This piece holds the free end of a ball screw in a linear track, and also serves as the carriage's end stop. 150 are needed a year. Dimensions are in mm from the screw's axis.

- Bearing: 32 outside, 9 wide. It must be able to slide along the axis as the screw warms, by some tenths.
- Seat: an aluminium bed 36 below the axis, with M6 threads at x ±36 and two 6 mm dowels at x ±27, standing 8.5 proud.
- In a crash two 20 mm bumpers at x ±31.5, 26 below the axis, strike its face with 5 kN together.
- The carriage passes over it: a tunnel with walls at x ±34 and a ceiling 23 above the axis. Lower than 1 above the axis, guide blocks pass at x ±43.
- Cleanroom, so no bare rusting surface.

Steel grows with the bearing's ring as it warms, so the sliding fit holds. I mill it from C45 and nickel plate it, cutting foot and bore in one set-up so that the axis height holds.

The bore is 32.02 mm, which lets the outer ring slide. At 20 mm long it leaves 5.5 mm on each side of the bearing. The body is 44 wide and stops 21 above the axis, 2 below the tunnel's ceiling, with 5 mm of wall over the bore.

The foot is 84 wide and 20 high, so each bumper lands on it over its full face. The blow acts 10 mm above the seat and the screws stand 10 mm from the tipping edge, so each sees about 2.5 kN. The dowels take the push. One has a reamed hole and the other a slot across the track. The 8.5 mm fillets between foot and body end 0.5 mm short of the screw heads.

The model, in FreeCAD:

```python
"""Far housing. The bearing's outer ring is free to slide in it as the screw warms."""

import FreeCAD as App
import Part
from FreeCAD import Vector

UP = Vector(0, 0, 1)
DOWN = Vector(0, 0, -1)
BACK = Vector(0, 1, 0)
CLEARANCE = {2.5: 2.9, 3: 3.4, 4: 4.5, 5: 5.5, 6: 6.6, 8: 9, 10: 11}
LEAD_IN = 0.5
DOWEL_D = 6
DOWEL_HOLE = 8.5
SLOT_W = DOWEL_D + 0.02
ALONG_X = Vector(2, 0, 0)


def row(count, pitch):
    return [(k - (count - 1) / 2) * pitch for k in range(count)]


AXIS_Z = 57  # motor and screw above the floor
BASE_T = 10
PAD_H = 11
BEARING_D = 32
HOUSING_W, HOUSING_TOP, FOOT_W, FOOT_H, FOOT_R = 44, 21, 84, 20, 8.5
HOUSING_DROP = AXIS_Z - BASE_T - PAD_H
FAR_L = 20
FLOAT_PLAY = 0.02
FAR_PATTERN = row(2, 72)
HOUSING_DOWELS = row(2, 54)
FOOT_TOP = FOOT_H - HOUSING_DROP


def both_sides(half):
    """A section from its right half, mirrored to the left."""
    return half + [(-x, z) for x, z in reversed(half)]


HOUSING_SECTION = both_sides([(FOOT_W / 2, -HOUSING_DROP), (FOOT_W / 2, FOOT_TOP), (HOUSING_W / 2, FOOT_TOP), (HOUSING_W / 2, HOUSING_TOP)])


def fitted_hole(d, depth, point, way, blind=False):
    """The room that a reamed or bored hole takes, with its lead-in; a blind reamed one ends in the drill's point."""
    r = d / 2
    end = [(0, depth)]
    if blind:
        drill, deep = pilot(d, depth)
        end = [(drill / 2, depth), (drill / 2, deep), (0, deep + 0.3 * drill)]
    section = [(0, 0), (r + LEAD_IN, 0), (r, LEAD_IN), (r, depth)] + end
    room = outline([Vector(x, 0, z) for x, z in section]).revolve(Vector(0, 0, 0), UP, 360)
    return room.transformed(App.Placement(point, App.Rotation(UP, way)).toMatrix())


def fitted_slot(d, depth, point, stretch):
    """The room that a dowel's slot takes, with its lead-in."""
    r = d / 2
    half = [(r + LEAD_IN, 0), (r, LEAD_IN), (r, depth)]
    middle = outline([Vector(0, y, z) - stretch / 2 for y, z in both_sides(half)]).extrude(stretch)
    side = outline([Vector(0, y, z) for y, z in [(0, 0)] + half + [(0, depth)]])
    right = side.revolve(Vector(0, 0, 0), DOWN, 180).translated(stretch / 2)
    left = right.rotated(Vector(0, 0, 0), UP, 180)
    return middle.multiFuse([right, left]).removeSplitter().translated(point)


def pilot(d, depth):
    """Diameter and depth of the hole drilled ahead of a reamer."""
    return d - 0.15, depth + 1


def outline(points):
    """A closed polygon as a face."""
    return Part.Face(Part.makePolygon(points + points[:1]))


def housing_blank():
    blank = outline([Vector(x, -FAR_L / 2, z) for x, z in HOUSING_SECTION]).extrude(Vector(0, FAR_L, 0))
    corners = [
        e for e in blank.Edges
        if abs(abs(e.CenterOfMass.x) - HOUSING_W / 2) < 0.01 and abs(e.CenterOfMass.z - FOOT_TOP) < 0.01
    ]
    return blank.makeFillet(FOOT_R, corners)


bearing_seat = fitted_hole(BEARING_D + FLOAT_PLAY, FAR_L, Vector(0, -FAR_L / 2, 0), BACK)
foot_screws = [Part.makeCylinder(CLEARANCE[6] / 2, FOOT_H, Vector(x, 0, FOOT_TOP), DOWN) for x in FAR_PATTERN]

# A reamed hole that places a piece, and a slot toward it that only stops it turning.
dowel = fitted_hole(DOWEL_D, DOWEL_HOLE + 1, Vector(HOUSING_DOWELS[0], 0, -HOUSING_DROP), UP, blind=True)
dowel_slot = fitted_slot(SLOT_W, DOWEL_HOLE + 1, Vector(HOUSING_DOWELS[1], 0, -HOUSING_DROP), ALONG_X)

part = housing_blank()
for hole in [bearing_seat, *foot_screws, dowel, dowel_slot]:
    part = part.cut(hole)

result = part
Part.show(result)
```
